The electrics and pumps of a laser cabinet are serviced through its left side, which needs a removable door. Datum: the cabinet's side plane, the outer face of its rear panel, and the floor. The front panel's edge lies 512 mm forward, and the door must hook behind it. Above, a fixed panel begins at 752 mm. Below, the door must cover the edge of the chassis plate, whose underside is 187 mm high. A corner guard fills the lower rear corner, up to 352 mm high and 89 mm forward.

A flush screw latch, 47 mm across and 20 mm deep, engages a lug 54 mm forward and 473 mm high, whose face is 2 mm inside the side plane. The rear post takes screws 22 mm inside that plane, 400 and 700 mm high. A safety switch 438 mm forward and 730 mm high has its face 2.5 mm inside the plane and must sense the closed door. Sixty a year, opened only for service.

The latch and the switch want opposite things. The latch needs depth in front of its lug, while the switch wants metal close by. So the door has two levels. Its rear part stands 40 mm proud, which gives the latch room. Its front part lies in the side plane, and its inner face passes 0.5 mm from the switch.

I make it from 2 mm DC01, laser-cut and folded. Steel is the surest target for an inductive switch, and the sloping faces between the levels stiffen a sheet over half a metre high.

The rear edge folds round the cabinet's back, where two M5 screws reach the post. The front edge has no screws. Two tongues of 2 mm steel, which are parts of their own and not in this program, are welded to its inner face, centred 290 and 620 mm high, and reach 14 mm behind the front panel. The lower rear corner is left out for the guard, with 1 to 2 mm of gap. A 48 mm hole takes the latch, and a 5 mm one an earth stud, since a loose door can't rely on its paint for bonding.

The part in FreeCAD (millimetres):

```python
"""Left door. x runs forward from a point 418 mm ahead of the rear panel's outer face, y to the left from the cabinet's middle, 306 mm inside the side plane, and z up from the floor."""

from math import acos, degrees, tan
import FreeCAD as App
import Part
from FreeCAD import Vector

REAR, FRONT, HALF = -418, 178, 306  # outer skin
SKIN = 2
SILL = 751
DOOR_OUT, DOOR_END, BULGE_END, BULGE_FOOT = HALF + 40, 92, -98, -36
BULGE_TOP, BULGE_LOW, DOOR_LOW, NOTCH_X, NOTCH_Z = 738, 168, 177, -327, 353
LATCH = (-364, 473)
TUBE = 40
POST_Y = HALF - SKIN - TUBE / 2
REAR_POST = REAR + SKIN + TUBE / 2
DOOR_SCREWS = (400, 700)
HOOD_SCREW = 897
PLATE_X = REAR_POST + TUBE / 2
EARTH_STUDS = {"Electrics plate": (PLATE_X, -104, 522), "Rear panel": (REAR, -70, 472), "Front panel": (FRONT, -240, 300), "Hood": (REAR, 0, HOOD_SCREW), "Right door": (REAR - SKIN, -324, 472), "Left door": (REAR - SKIN, 324, 472)}
THREAD = {3: (0.5, 3.4, 5.5, 6.5), 4: (0.7, 4.5, 7, 8), 5: (0.8, 5.5, 8.5, 10), 6: (1, 6.6, 10, 11), 8: (1.25, 9, 13, 15), 10: (1.5, 11, 16, 18), 12: (1.75, 13.5, 18, 20)}
X = Vector(1, 0, 0)
Y = Vector(0, 1, 0)


def polygon(points):
    return Part.Face(Part.makePolygon(points + points[:1]))


def drilled(points, along, d, depth):
    return [Part.makeCylinder(d / 2, depth, Vector(*p), along) for p in points]


def cleared(points, along, m, depth):
    return drilled(points, along, THREAD[m][1], depth)


def folded(t, inside, *faces):
    """Sheet of thickness t from the faces of its outer skin. Each face is bent from the first one that shares an edge with it, at an inner radius of t; other shared edges are open seams."""
    faces = [[Vector(*p) for p in face] for face in faces]
    normals = []
    for face in faces:
        n = Vector()
        for a, b in zip(face, face[1:] + face[:1]):
            n = n + a.cross(b)
        n.normalize()
        normals.append(n if n.dot(face[0] - Vector(*inside)) > 0 else n * -1)
    faces = [f if (f[1] - f[0]).cross(f[2] - f[1]).dot(n) > 0 else f[::-1] for f, n in zip(faces, normals)]
    skins, bends = [polygon(f) for f in faces], {}
    for j, face in enumerate(faces):
        for i in range(j):
            for a, b in zip(face, face[1:] + face[:1]):
                if a not in faces[i] or b not in faces[i]:
                    continue
                way = (b - a).normalize()
                angle = acos(min(normals[i].dot(normals[j]), 1))
                inward = {j: normals[j].cross(way), i: way.cross(normals[i])}
                outer = inward[j].dot(normals[i]) < 0
                back = t * tan(angle / 2) + 0.25 if j in bends else t * (1 + outer) * tan(angle / 2)
                bends.setdefault(j, (i, a, way, inward, back, outer, angle))
                for k, u in inward.items():
                    p, q = a - way * (3 * back), b + way * (3 * back)
                    strip = polygon([p - u, q - u, q + u * back, p + u * back])
                    skins[k] = max(skins[k].cut(strip).Faces, key=lambda f: f.Area)
    solids = [skin.extrude(normal * -t) for skin, normal in zip(skins, normals)]
    for j, (i, a, way, inward, back, outer, angle) in bends.items():
        spans = [[(v.Point - a).dot(way) for v in skins[k].Vertexes if abs((v.Point - a).dot(u) - back) < 1e-4] for k, u in inward.items()]
        p, q = [a + inward[i] * back + way * s for s in (max(map(min, spans)), min(map(max, spans)))]
        end = polygon([p, q, q - normals[i] * t, p - normals[i] * t])
        solids.append(end.revolve(p + normals[i] * (t if not outer else -2 * t) if False else p + normals[i] * (-2 * t if outer else t), normals[i].cross(normals[j]), degrees(angle)))
    return solids[0].multiFuse(solids[1:]).removeSplitter()


side = 1

y, out, back, flange = side * HALF, side * DOOR_OUT, REAR - SKIN, side * (POST_Y - 12)
raised = [(back, out, NOTCH_Z), (NOTCH_X, out, NOTCH_Z), (NOTCH_X, out, BULGE_LOW), (BULGE_END, out, BULGE_LOW), (BULGE_END, out, BULGE_TOP), (back, out, BULGE_TOP)]
cheek = [(BULGE_END, out, BULGE_LOW), (BULGE_FOOT, y, DOOR_LOW), (BULGE_FOOT, y, SILL), (BULGE_END, out, BULGE_TOP)]
level = [(BULGE_FOOT, y, DOOR_LOW), (DOOR_END, y, DOOR_LOW), (DOOR_END, y, SILL), (BULGE_FOOT, y, SILL)]
top = [(back, out, BULGE_TOP), (BULGE_END, out, BULGE_TOP), (BULGE_FOOT, y, SILL), (back, y, SILL)]
under = [(NOTCH_X, out, BULGE_LOW), (BULGE_END, out, BULGE_LOW), (BULGE_FOOT, y, DOOR_LOW), (NOTCH_X, y, DOOR_LOW)]
rear = [(back, out, NOTCH_Z), (back, out, BULGE_TOP), (back, y, SILL), (back, y, BULGE_TOP), (back, flange, BULGE_TOP), (back, flange, NOTCH_Z)]
part = folded(SKIN, (-200, 0, 450), raised, cheek, level, top, under, rear)
holes = drilled([(LATCH[0], out, LATCH[1])], Y * -side, 48, SKIN)
holes += cleared([(back, side * POST_Y, z) for z in DOOR_SCREWS], X, 5, SKIN)
holes += drilled([EARTH_STUDS["Left door" if side > 0 else "Right door"]], X, 5, SKIN)

result = part.cut(holes)
Part.show(result)
```
